- The pull on a fireplace's glass door. Two doors, 2,400 handles a year.
- Datum: the door's front face, at the handle's centre, 8 mm above the door's bottom edge.
- The door's lower rail is 5 mm steel and reaches 26.5 mm above the centre, where the glass begins. A strip covering the doors' meeting edge starts 57 mm to one side. Fixed trim lies 27 mm below.
- Two 4.2 × 19 tapping screws come from behind, 30 mm apart, level. They also pass a 0.6 mm spring plate.
- Opening the door takes about 15 N; allow 50.
- The rail gets hot during a fire, and the handle is touched with bare fingers.

Bare fingers on a hot door call for a poor conductor. Maple serves, routed with the grain along its length and painted black. It still sits directly on the steel, so its surface temperature must be measured.

The stem is 60 × 20 × 14 mm, which holds the fingers off the door. A 66 × 26 × 13 mm cap overhangs it by 3 mm all round as an edge to pull on, and its 9 mm bevels take off the sharp corners. The whole stays within the space between glass and trim.

After 5.6 mm of steel, 13.4 mm of each screw bites in the wood. The 3 mm pilots are 17 mm deep, so the points don't bottom and 10 mm of wood remains in front of them. They also keep the screws from splitting the stem.

The model, in CadQuery:

```python
"""Handle."""

import cadquery as cq

HANDLE_STEM = (60, 20, 14)
HANDLE_CAP = (66, 26, 13)
HANDLE_BEVEL = 9
HANDLE_SCREWS = 30
HANDLE_PILOT = 3
HANDLE_PILOT_L = 17
UP = (True, True, False)

cap = (
    cq.Workplane("XY", origin=(0, 0, HANDLE_STEM[2]))
    .box(*HANDLE_CAP, centered=UP)
    .faces(">Z")
    .edges()
    .chamfer(HANDLE_BEVEL)
)

pilots = (
    cq.Workplane("XY")
    .rarray(HANDLE_SCREWS, 1, 2, 1)
    .circle(HANDLE_PILOT / 2)
    .extrude(HANDLE_PILOT_L)
)

handle = cq.Workplane("XY").box(*HANDLE_STEM, centered=UP).union(cap).cut(pilots)

result = handle
```
